Sheets are held on our router table by vacuum. The surface is made of equal plates, four by two, on a pitch of 950 x 780, and air must be able to pass across the joints, which are sealed.

From the plate's middle, x lengthwise:
- two bearers at x = ±237.5, with flat tops 68 wide
- a 20 mm air port in each bearer at y = ±187.2
- M6 threads at x = -221.7 and 253.3, at y = ±109.2 and ±327.6; the screws have 18 mm washers

Foam cord, 6.6 wide and 8 high, is pressed in by the user to bound the area in use. Load is up to 4 kN on one plate. Cutters will sometimes touch the surface, which is skimmed flat after fitting. Humidity varies. Eight per machine: 640 a year.

Phenolic laminate stays flat in damp air, is airtight and doesn't break a cutter that touches it. The plate is 40 thick. Load is worst along a plate's end, which overhangs the middle of its bearer by 237.5. With 4 kN there, 34 mm under the grooves sees 4,000 x 237.5 / (780 x 34² / 6) = 6.3 MPa; the laminate breaks at 80 or more.

Grooves 6.35 wide grip the cord. There are 30 by 25, starting half a pitch from the edges, so they meet those of the next plate. They are 6 and 5.7 deep, and the cord stands about 2 proud.

The pitch also sorts the holes: each port falls on a groove crossing, and each screw in the middle of a land about 25 mm square, where its 19 mm bore cuts no groove. Screw heads sit on a floor 19 down, safe from skimming. Underneath, a 30 mm recess, 2.4 deep, squeezes a 3 mm O-ring round each port.

Everything is milled from sheet. The outline is 0.1 under pitch for the sealant.

CAD program (CadQuery, mm):

```python
"""Grid plate."""

import cadquery as cq


def row(count, pitch, middle=0):
    return [middle + (k - (count - 1) / 2) * pitch for k in range(count)]


TABLE_L, TABLE_W, GRID_T = 3800, 1560, 40
GRID_L, GRID_W = TABLE_L / 4, TABLE_W / 2  # eight plates that fit the router's table
GRID_JOINT, GROOVES, GROOVE_W, GROOVE_DEEP, CROSS_GROOVE_DEEP = 0.1, (30, 25), 6.35, 6, 5.7
PITCH_X, PITCH_Y = GRID_L / GROOVES[0], GRID_W / GROOVES[1]  # the grooves run on from plate to plate, across sealed joints
GRID_BEARERS = row(2, GRID_L / 2)
GRID_PORTS = [(x, y) for x in GRID_BEARERS for y in row(2, 12 * PITCH_Y)]
GRID_SCREWS = [(x + PITCH_X / 2, y) for x in GRID_BEARERS for y in row(4, 7 * PITCH_Y)]
PORT_D, PORT_SEAL, PORT_SEAL_DEEP, GRID_SINK, GRID_HOLE = 20, (24, 3), 2.4, 19, 7
WASHER_BORE = 19  # for the grid screws' washers


result = (
    cq.Workplane("XY")
    .rect(GRID_L - GRID_JOINT, GRID_W - GRID_JOINT)
    .extrude(-GRID_T)
    .pushPoints(GRID_SCREWS)
    .circle(GRID_HOLE / 2)
    .cutBlind(-GRID_T)
    .pushPoints(GRID_SCREWS)
    .circle(WASHER_BORE / 2)
    .cutBlind(-GRID_SINK)
    .pushPoints(GRID_PORTS)
    .circle(PORT_D / 2)
    .cutBlind(-GRID_T)
    .copyWorkplane(cq.Workplane("XY", origin=(0, 0, -GRID_T)))
    .pushPoints(GRID_PORTS)
    .circle(PORT_SEAL[0] / 2 + PORT_SEAL[1])
    .cutBlind(PORT_SEAL_DEEP)
    .copyWorkplane(cq.Workplane("XY"))
    .rarray(PITCH_X, PITCH_Y, 1, GROOVES[1])
    .rect(GRID_L, GROOVE_W)
    .cutBlind(-GROOVE_DEEP)
    .copyWorkplane(cq.Workplane("XY"))
    .rarray(PITCH_X, PITCH_Y, GROOVES[0], 1)
    .rect(GROOVE_W, GRID_W)
    .cutBlind(-CROSS_GROOVE_DEEP)
)
```
